This part closes one end of a brushless motor and fixes its shaft lengthwise. The same part must serve two travel motors and three blade motors in each mower, 1,500 a year.

Measured from the shield's outer face, inward:

- Motor housing: 140 mm outside, bore 112 mm. Its end face lies at 16 mm. Four M5 tie screws on 128 mm, at 45°, clamp the shield; their 8.5 mm heads sit on the outer face.
- Bearing 6204 (20 x 47 x 14 mm), from 10 to 24 mm. It must hold the shaft both ways.
- Shaft seal, 40 mm outside and 7 mm wide, outboard of the bearing.
- On travel motors a 103 mm brake bolts to the outer face with three M5 screws on 90 mm, the first at 30°. They reach 10 mm in. Brake torque is 8 N m.
- Wet grass and hosing outside; no water may reach the windings.

Bearing seat, seal seat and spigot must share one axis, so the shield is turned from 6061-T6 and then drilled. One part for all five motors makes a single worthwhile batch.

A 111.95 mm spigot, 4 mm long, centres it in the housing. The tie screws then only clamp, so their holes can be a loose 5.8 mm. The spigot has 0.05 mm of play in the bore and would let water through dry, so it is bedded in flange sealant at assembly. The tie holes lie outside it.

The bearing sits tight in a 46.98 mm bore, against a shoulder with a 36 mm opening. A circlip groove of 49.5 mm at 24 mm holds its other side. A 60 mm boss carries the seat on to 28.5 mm and leaves 5.25 mm of wall outside the groove.

The seal has its own 40 mm bore from the outside, 7.5 mm deep.

The brake's M5 holes are blind: 12 mm of thread and drilled to 14.4 mm, where the metal is 20 mm thick. Water can't follow the screws inside. Each screw carries only 8 / (3 × 0.045) = 59 N. The surface is anodised, with fits and threads masked.

CAD program (FreeCAD, mm):

```python
"""End shield."""

import math
import FreeCAD as App
import Part
from FreeCAD import Vector

PITCH = {3: 0.5, 4: 0.7, 5: 0.8, 6: 1, 8: 1.25, 10: 1.5, 12: 1.75, 16: 2, 20: 2.5}
Z = Vector(0, 0, 1)


def sin(degrees):
    return math.sin(math.radians(degrees))


def cos(degrees):
    return math.cos(math.radians(degrees))


MOTOR_D = 140
SPIGOT_T = 4
SHIELD_T = 16
HOUSING_BORE = 112
TIE_PCD = 128
TIE_HOLE = 5.8  # ISO 273 coarse for M5: the spigots centre the shields, and the tie screws only clamp them
BRAKE_PCD = 90
B6204 = (20, 47, 14)  # bore, outside, width
SEAT_6204 = B6204[1] - 0.02  # N7


def ring_of(pcd, count, first=0):
    return [Vector(pcd / 2 * cos(first + 360 * k / count), pcd / 2 * sin(first + 360 * k / count), 0) for k in range(count)]


def drill(part, points, way, d, depth):
    """The part with holes drilled in it."""
    return part.cut([Part.makeCylinder(d / 2, depth, p, way) for p in points])


def tap_blind(part, points, way, d, depth):
    """Blind tapped holes: the thread, and the tap drill three pitches further."""
    part = drill(part, points, way, d, depth)
    return drill(part, points, way, d - PITCH[d], depth + 3 * PITCH[d])


def chamfered(outline):
    """A turned outline (diameter, z[, chamfer]) as points in the XZ plane."""
    corners, out = [Vector(p[0] / 2, 0, p[1]) for p in outline], []
    for k, p in enumerate(outline):
        near = (corners[k - 1], corners[(k + 1) % len(corners)]) if len(p) > 2 else ()
        out += [corners[k] + (q - corners[k]).normalize() * p[2] for q in near] or [corners[k]]
    return out


def turned(outline):
    """A solid of revolution about z."""
    points = chamfered(outline)
    profile = Part.Face(Part.makePolygon(points + [points[0]]))
    return profile.revolve(Vector(0, 0, 0), Z, 360)


TIES = ring_of(TIE_PCD, 4, 45)
SEAL_D = 40
SEAL_W = 7
END_BEARING_Z, END_SEAL_Z, END_BOSS = 10, 0.5, 28.5  # from the end shield's outer face
MOTOR_GROOVE = (49.5, END_BEARING_Z + B6204[2], 1.85)  # DIN 472: diameter, z, width
END_SHIELD = [(SEAL_D, 0, 0.5), (MOTOR_D - 0.4, 0, 1), (MOTOR_D - 0.4, SHIELD_T, 0.5), (HOUSING_BORE - 0.05, SHIELD_T), (HOUSING_BORE - 0.05, SHIELD_T + SPIGOT_T, 0.5),
              (60, SHIELD_T + SPIGOT_T), (60, END_BOSS, 0.5), (SEAT_6204, END_BOSS, 0.5), (SEAT_6204, END_BEARING_Z),
              (36, END_BEARING_Z), (36, END_SEAL_Z + SEAL_W), (SEAL_D, END_SEAL_Z + SEAL_W)]
BRAKE_SCREWS, BRAKE_THREAD = ring_of(BRAKE_PCD, 3, 30), 12

shield = turned(END_SHIELD)
shield = drill(shield, [Z * MOTOR_GROOVE[1]], Z, MOTOR_GROOVE[0], MOTOR_GROOVE[2])
shield = drill(shield, TIES, Z, TIE_HOLE, SHIELD_T)
shield = tap_blind(shield, BRAKE_SCREWS, Z, 5, BRAKE_THREAD)

result = shield
Part.show(result)
```
